This lift carriage raises and lowers a wafer pod's door by 375 mm between buffers 554 mm apart, with 2 mm to spare at each end. Measured from the rails' centre line and the carriage's top edge, it joins four guide blocks (centres 86 mm to each side, 33 and 142 mm down, M3 threads 25 × 25 mm apart), two 10 mm cheeks that stand behind it 60 mm to each side and rest on that edge, a ball nut's holder in front (106 to 128 mm left, 5 to 40 mm down) and a circuit board behind, screwed 47 mm to each side, 36 mm down. The ball screw, 149 mm left, lifts with 181 N and peaks at 540 N; a fixed cover lies 16 mm behind the blocks' faces, the air is clean, and 300 carriages are needed yearly.

The buffers set the height: 554 − 375 − 2 × 2 = 175 mm. The plate is 208 mm wide, to cover both rows of guide blocks, and a 24 × 40 mm ear at the upper left reaches the nut holder.

The screw lifts off centre, which twists the plate by 181 × 0.149 = 27 N m. The blocks stand 109 mm apart in height, so they answer with 27 / 0.109 = 248 N sideways at each level, shared by two blocks.

Thickness is 10 mm: an M5 head sinks 5.5 mm and keeps 4.5 mm of metal under it. The back then clears the fixed cover by 6 mm.

It is milled from 6061-T6, as the weight is lifted on every cycle. A window of 84 × 115 mm between the cheeks takes out 95 cm³, or 0.26 kg, and leaves 4.5 mm beside the board's threads.

CAD program (FreeCAD, mm):

```python
"""Carriage. Its zero: the rails' centre line, the top edge, and 1 mm behind the guide blocks' faces; y points to the back."""

import math
import FreeCAD as App
import Part
from FreeCAD import Vector

BACK = Vector(0, 1, 0)
FRONT = Vector(0, -1, 0)
SIDES = (-1, 1)
LIFT_STROKE = 375
HOUSING_T = 35
FLOOR_T = 8
FLOOR_Y = FLOOR_T - HOUSING_T
GUIDE_15 = dict(w=15, h=10, pitch=40, block_w=32, block_l=58.8, top=16, under=4, holes=(25, 25))
LIFT_RAIL_X = 86
LIFT_RAIL_L = 550
BED_T = 10
CARRIAGE_H, CARRIAGE_T, CARRIAGE_HALF, EAR_HALF, EAR_H = LIFT_RAIL_L - LIFT_STROKE, 10, 104, 128, 40
CARRIAGE_Y = FLOOR_Y + BED_T + GUIDE_15["top"]
CARRIAGE_BACK = CARRIAGE_Y + CARRIAGE_T
LIFT_BLOCK_Z = (-33, -142)
EAR_X = 116
CARRIAGE_WINDOW = (84, 115, 12)
CHEEK_X = 55
CHEEK_T = 10
CARRIAGE_BOARD_Z = -36
CARRIAGE_BOARD_HOLES = [(s * 47, 0) for s in SIDES]
CLEARANCE = {2: 2.4, 3: 3.4, 4: 4.5, 5: 5.5, 6: 6.6, 8: 9}
COUNTERBORE = {2: 4.2, 3: 6, 4: 8, 5: 9.5, 6: 11, 8: 14}

# Where the screws' heads bear
across, along = GUIDE_15["holes"]
LIFT_BLOCK_SEATS = [
    Vector(s * LIFT_RAIL_X + sx * across / 2, CARRIAGE_Y + 6.5, z + sz * along / 2)
    for s in SIDES for z in LIFT_BLOCK_Z for sx in SIDES for sz in SIDES
]
HOLDER_SEATS = [Vector(-EAR_X, CARRIAGE_Y + 4.5, z) for z in (-14, -31)]
CHEEK_SEATS = [Vector(s * (CHEEK_X + CHEEK_T / 2), CARRIAGE_BACK - 4.5, z) for s in SIDES for z in (-11, -33, -80)]


def drill(d, depth, points, way):
    return [Part.makeCylinder(d / 2, depth, p, way) for p in points]


def outline(*corners):
    """A face in (x, z) at the carriage's front, through square corners (x, z, radius)."""
    points = [Vector(x, CARRIAGE_Y, z) for x, z, _ in corners]
    arcs = []
    for i, p in enumerate(points):
        r = corners[i][2]
        a = (points[i - 1] - p).normalize()
        b = (points[(i + 1) % len(points)] - p).normalize()
        middle = p + (a + b) * (r * (1 - math.sqrt(0.5)))
        arcs.append((p + a * r, middle, p + b * r))
    edges = []
    for i, (start, middle, end) in enumerate(arcs):
        edges.append(Part.Arc(start, middle, end).toShape())
        edges.append(Part.LineSegment(end, arcs[(i + 1) % len(arcs)][0]).toShape())
    return Part.Face(Part.Wire(edges))


def panel(w, h, r, x, z):
    """A round-cornered rectangle about (x, z)."""
    return outline(
        (x + w / 2, z + h / 2, r),
        (x - w / 2, z + h / 2, r),
        (x - w / 2, z - h / 2, r),
        (x + w / 2, z - h / 2, r),
    )


def clear(d, seats, way, grip, sunk):
    """Clearance holes, with their counterbores."""
    return drill(CLEARANCE[d], grip, seats, way) + drill(COUNTERBORE[d], sunk, seats, way * -1)


w = CARRIAGE_HALF
thickness = Vector(0, CARRIAGE_T, 0)
part = outline(
    (w, 0, 3),
    (-EAR_HALF, 0, 2),
    (-EAR_HALF, -EAR_H, 2),
    (-w, -EAR_H, 6.5),
    (-w, -CARRIAGE_H, 3),
    (w, -CARRIAGE_H, 3),
).extrude(thickness)
part = part.cut(panel(*CARRIAGE_WINDOW, 0, -CARRIAGE_H / 2).extrude(thickness))

holes = clear(3, LIFT_BLOCK_SEATS, FRONT, 6.5, 3.5)
holes += clear(5, HOLDER_SEATS, FRONT, 4.5, 5.5)
holes += clear(5, CHEEK_SEATS, BACK, 4.5, 5.5)
# Tapped through for the board
holes += drill(3, CARRIAGE_T, [Vector(x, CARRIAGE_BACK, CARRIAGE_BOARD_Z - y) for x, y in CARRIAGE_BOARD_HOLES], FRONT)

result = part.cut(holes).removeSplitter()
Part.show(result)
```
